A robot's head sits on this hollow neck, which turns 60° to either side and lets eight cable runs through a bore of at least 25 mm. Heights count from the top of the deck that holds it: two 35 mm bore, 7 mm wide bearings end at 0 and −33; an encoder ring with a 35.1 mm bore sits from −51 to −43; a gear with a 35.1 mm bore rests on the upper bearing from 0 to 24.6 and is held by M4 cross screws at 18.6. A rubber ring seal for a 38 mm shaft sits at 113 to 120 and turns with the neck, and the head's bracket takes a 38 mm end from 121 to 143, with M5 cross screws at 132. It must not lift out. It carries 4 kg and a 50 N push at 242, in disinfectant mist; 200 a year.

Mist reaches the neck above the seal, so it is 304 stainless, turned from tube. Both bearing seats and the groove are cut in one set-up, which keeps them in line.

The sleeve is 197 mm long. Its lower part is 35 mm, a hair under size, so it slides through the bearings and is fixed with retaining compound. At 24.6 mm it steps up to 38 mm. This shoulder sits on the gear, which passes the head's weight to the upper bearing. A circlip groove just under the lower bearing stops the neck lifting out.

The 26 mm bore has a chamfered lower edge for the cables and leaves a 4.5 mm wall, enough for the M4 threads. Strength hardly matters: the push bends the 35 mm part with 12.3 N m, and over a section modulus of 2,930 mm³ that is 4 MPa. M4 and M5 threads run through both walls.

The model, in CadQuery:

```python
"""Neck sleeve, upright. Its lower end is z = 0, 54 mm below the top of the deck."""

import cadquery as cq

LEAD_IN = 0.5
SLIP = 0.05
DECK_T, DECK_Z = 3, (225, 447, 828)
DECK_TOP = [z + DECK_T for z in DECK_Z]
PAN_BEARING = (35, 47, 7)  # 6807
PAN_SLIP = 0.02  # the sleeve slides into its bearings, with retaining compound
HOUSING_H = 40
HOUSING_Z = DECK_TOP[2] - HOUSING_H
SLEEVE_D, SLEEVE_BORE, SLEEVE_Z, SLEEVE_TOP, CABLE_EDGE = 38, 26, 777, 974, 1
CIRCLIP_D = 33
CIRCLIP_TOP = HOUSING_Z - 0.2  # its groove stands clear of the lower bearing
TOOTH_W = 8
GEAR_BOSS = 4.6
GEAR_HUB_H = 12
GEAR_H = GEAR_BOSS + TOOTH_W + GEAR_HUB_H
GEAR_SCREW_Z = GEAR_H - GEAR_HUB_H / 2
KNUCKLE_Z = 952
KNUCKLE_SCREW_Z = 11

SLEEVE_L, SLEEVE_SEAT, SLEEVE_R = SLEEVE_TOP - SLEEVE_Z, (PAN_BEARING[0] - PAN_SLIP) / 2, (SLEEVE_D - SLIP) / 2
SLEEVE_GROOVE, SLEEVE_STEP = CIRCLIP_TOP - SLEEVE_Z, DECK_TOP[2] + GEAR_H - SLEEVE_Z
SLEEVE_PROFILE = [
    (SLEEVE_BORE / 2 + CABLE_EDGE, 0), (SLEEVE_SEAT - LEAD_IN, 0), (SLEEVE_SEAT, LEAD_IN), (SLEEVE_SEAT, SLEEVE_GROOVE - 1.6), (CIRCLIP_D / 2, SLEEVE_GROOVE - 1.6),
    (CIRCLIP_D / 2, SLEEVE_GROOVE), (SLEEVE_SEAT, SLEEVE_GROOVE), (SLEEVE_SEAT, SLEEVE_STEP), (SLEEVE_R, SLEEVE_STEP),
    (SLEEVE_R, SLEEVE_L - LEAD_IN), (SLEEVE_R - LEAD_IN, SLEEVE_L), (SLEEVE_BORE / 2, SLEEVE_L), (SLEEVE_BORE / 2, CABLE_EDGE),
]  # fmt: skip
SLEEVE_THREADS = {4: DECK_TOP[2] + GEAR_SCREW_Z - SLEEVE_Z, 5: KNUCKLE_Z + KNUCKLE_SCREW_Z - SLEEVE_Z}  # for gear and knuckle: size, height

sleeve = cq.Workplane("XZ").polyline(SLEEVE_PROFILE).close().revolve(360, (0, 0), (0, 1))
for d, z in SLEEVE_THREADS.items():
    sleeve = sleeve.cut(cq.Workplane("YZ").moveTo(0, z).circle(d / 2).extrude(SLEEVE_D, both=True))

result = sleeve
```
